This link joins a manipulator's swing actuator to its upper arm. One a year, in sea water.

Zero is the swing axis at the actuator's top face, which is 140 mm across. Six screw heads stand 10 mm high on it, within 66 mm of the axis. A 40 mm shaft stands up 70 mm, with a 12 mm cross hole at height 40. It turns the link with up to 560 N m.

The upper arm pivots on a 25 mm pin, 120 mm forward at height 72. The arm's fork leaves 60.4 mm between its bush flanges. Its cylinder pushes with up to 20 kN on a 20 mm pin, 120 mm forward at height 2, through an eye 25 mm wide and 40 mm in diameter. The cylinder lies ahead of the pins and swings with the arm.

Both pins turn with this link, have a notch on the side of a set screw, and must come out for service.

Three bores in two directions must keep their places under 20 kN, so I mill the link from one block of 6061-T6. For one piece a year, a casting pattern or a welding jig would cost more than the chips.

The block is 60 mm wide and leaves 0.2 mm on each side in the arm's fork. A 26 mm slot takes the cylinder's eye and turns the nose into two 17 mm cheeks that carry both pins. The lower pin then presses with 20,000 / (20 x 34) = 29 MPa.

The body starts 12 mm above the actuator, so that it passes 2 mm over the screw heads, and is 60 mm high round the shaft. The bore is 40.04 mm, so it slips over the shaft, and the cross pin's hole is tight. At 560 N m each 10 mm side wall takes 560 / 0.05 = 11.2 kN from that pin, about 93 MPa.

The lower lobe hangs below the actuator's face, but stays well outside its 70 mm radius. An M8 thread from above and an M6 from below, in the middle of one cheek, lock the pins.

The model, in build123d:

```python
"""Turret. Zero is on the swing axis at the body's underside, 12 mm above the actuator's top face."""

import math
from collections import namedtuple
from build123d import *

FORE, AFT, PORT, STBD, UP, DOWN = (Vector(v) for v in ((1, 0, 0), (-1, 0, 0), (0, 1, 0), (0, -1, 0), (0, 0, 1), (0, 0, -1)))
Y = PORT
Z = UP
Metric = namedtuple("Metric", "pitch clear head key flats hex_head nut collar")
METRIC = {3: Metric(0.5, 3.4, 5.5, 2.5, 5.5, 2, 2.4, 1), 4: Metric(0.7, 4.5, 7, 3, 7, 2.8, 3.2, 1.8), 5: Metric(0.8, 5.5, 8.5, 4, 8, 3.5, 4.7, 1.5),
          6: Metric(1, 6.6, 10, 5, 10, 4, 5.2, 1.8), 8: Metric(1.25, 9, 13, 6, 13, 5.3, 6.8, 2.4), 10: Metric(1.5, 11, 16, 8, 16, 6.4, 8.4, 3),
          12: Metric(1.75, 13.5, 18, 10, 18, 7.5, 10.8, 3.6), 16: Metric(2, 17.5, 24, 14, 24, 10, 14.8, 4.8)}
DOWEL_FIT = 0.02
HUB_PLAY = 0.04
SHOULDER_L = 120
Vane = namedtuple("Vane", "bore hub length outside bearing rear front spigot vane fillet pcd screw dowel dowel_l pin out seal drain")
SWING = Vane(90, 50, 50, 140, (40, 68, 19), 28, 34, 14, 14, 10.5, 116, 10, 10, 65, 12, 70, 72, 10)
LINK_W = 60
NOSE_R = 34
TURRET_H = 60
TURRET_BACK = 34
TURRET_PIN_Z = 28
TURRET_SLOT_X = 70
LIFT_PIN = 25
LIFT_LEVER = 70
LIFT_ANCHOR = (400, -8)
Ram = namedtuple("Ram", "bore rod tube stroke closed barrel pin bush eye_w ports tails")
LIFT_RAM = Ram(40, 25, 50, 120, 338, 289, 20, 23, 25, -Z, Y)  # the ends of each stroke are the joint's stops
Bore = namedtuple("Bore", "kind at along d depth through pitch")


def reamed(at, along, d, depth, through=True):
    return Bore("ream", Vector(at), Vector(along), d, depth, through, 0)


def tapped(at, along, d, depth, through=False, pitch=None):
    return Bore("tap", Vector(at), Vector(along), d, depth, through, pitch or METRIC[d].pitch)


def drill_depth(hole):
    """How deep a blind hole's drill cuts at its full diameter."""
    return hole.depth + {"tap": 2 * hole.pitch, "ream": 1, "drill": 0}[hole.kind]


def drill_size(hole):
    return hole.d - {"tap": hole.pitch, "ream": 0.2, "drill": 0}[hole.kind]


def rod(at, along, d, length):
    return Solid.make_cylinder(d / 2, length, Plane(origin=at, z_dir=along))


def cutter(hole):
    """The room of a hole; a blind one ends in its drill's point."""
    if hole.kind == "spot":
        return rod(hole.at - hole.along, hole.along, hole.d, hole.depth + 1)
    r, tip, deep = hole.d / 2, drill_size(hole) / 2, drill_depth(hole)
    if hole.through:
        return rod(hole.at - hole.along * 0.5, hole.along, hole.d, hole.depth + 1)
    rows = [(0, -0.5), (r, -0.5), (r, hole.depth), *([(tip, hole.depth), (tip, deep)] if tip < r else []), (0, deep + 0.6 * tip)]
    half = Face(Wire.make_polygon([(x, 0, z) for x, z in rows]))
    return Plane(origin=hole.at, z_dir=hole.along).location * Solid.revolve(half, 360, Axis.Z)


def sink(holes):
    """Cuts holes into the piece in hand."""
    if holes:
        add([cutter(hole) for hole in holes], mode=Mode.SUBTRACT)


def polar(r, degrees, z=0):
    return Vector(r * math.cos(math.radians(degrees)), r * math.sin(math.radians(degrees)), z)


def outline(points, plane=Plane.XY, radii=None):
    """A closed sketch through points; radii rounds the corners that it names by number."""
    with BuildSketch(plane, mode=Mode.PRIVATE) as sketch:
        with BuildLine():
            Polyline(*points, close=True)
        make_face()
        for k, r in (radii or {}).items():
            fillet(sketch.vertices().sort_by_distance(points[k])[0], r)
    return sketch.sketch


def tangent(a, ra, b, rb):
    """Where the line that touches two circles, on the left of a to b, meets each."""
    a, b = Vector(a), Vector(b)
    way = math.degrees(math.atan2((b - a).Y, (b - a).X) + math.acos((ra - rb) / (b - a).length))
    return a + polar(ra, way), b + polar(rb, way)


def hull(a, ra, b, rb):
    """The sketch of two circles and the lines that touch both."""
    with BuildSketch(mode=Mode.PRIVATE) as sketch:
        with BuildLine():
            (p, q), (r, s), way = tangent(a, ra, b, rb), tangent(b, rb, a, ra), (Vector(b) - Vector(a)).normalized()
            Line(p, q)
            ThreePointArc(q, Vector(b) + way * rb, r)
            Line(r, s)
            ThreePointArc(s, Vector(a) - way * ra, p)
        make_face()
    return sketch.sketch


def block(x, y, z):
    """A box between the given limits."""
    return Solid.make_box(x[1] - x[0], y[1] - y[0], z[1] - z[0], Plane(origin=(x[0], y[0], z[0])))


def span(size):
    return -size / 2, size / 2


LIFT_AXIS = Vector(SHOULDER_L, 0, TURRET_H)
LIFT_ROD_PIN = LIFT_AXIS - Z * LIFT_LEVER
PIN_LOCK_Y = 21.5


def across(at, d, width):
    """A reamed hole along y through a link of that width."""
    return reamed(Vector(at[0], -width / 2, at[-1]), Y, d, width)


def pin_lock(at, pin, nose):
    """The tapped hole for the set screw that holds a pivot pin."""
    return tapped(Vector(at) + (0, PIN_LOCK_Y, nose), DOWN, 8, nose - pin / 2 + 1, True)


def ram_lock(pin, y, out, ram, reach):
    """The tapped hole for the set screw that holds a cylinder's pin; its mouth lies reach from the pin's axis."""
    return tapped(Vector(pin[0], y, pin[-1]) + out * reach, -out, 6, reach - ram.pin / 2 + 1, True)


TURRET_LOBE = 24
LIFT_LOCKS = (ram_lock(LIFT_ANCHOR, 29, DOWN, LIFT_RAM, 32), ram_lock(tuple(LIFT_ROD_PIN), PIN_LOCK_Y, DOWN, LIFT_RAM, TURRET_LOBE))
TURRET_HOLES = [across(tuple(LIFT_AXIS), LIFT_PIN, LINK_W), across(tuple(LIFT_ROD_PIN), LIFT_RAM.pin, LINK_W), across((0, TURRET_PIN_Z), SWING.pin - DOWEL_FIT, LINK_W),
                reamed(Z * TURRET_H, DOWN, SWING.bearing[0] + HUB_PLAY, TURRET_H), pin_lock(LIFT_AXIS, LIFT_PIN, NOSE_R), LIFT_LOCKS[1]]

nose, toe = (SHOULDER_L, TURRET_H), (SHOULDER_L, TURRET_H - LIFT_LEVER)
top = TURRET_H + NOSE_R
web = [(-TURRET_BACK, 0), (SHOULDER_L - 40, 0), (SHOULDER_L - 18, toe[1] - 15), toe, (SHOULDER_L, top), (SHOULDER_L - 25, top), (TURRET_BACK, TURRET_H), (-TURRET_BACK, TURRET_H)]
with BuildPart() as turret:
    with BuildSketch(Plane.XZ):
        add(outline(web, radii={0: 8, 1: 20, 5: 30, 6: 30, 7: 8}))
        add(hull(nose, NOSE_R, toe, TURRET_LOBE))
    extrude(amount=LINK_W / 2, both=True)
    add(block((TURRET_SLOT_X, 2 * SHOULDER_L), span(LIFT_RAM.eye_w + 1), span(300)), mode=Mode.SUBTRACT)
    sink(TURRET_HOLES)

result = turret.part
```
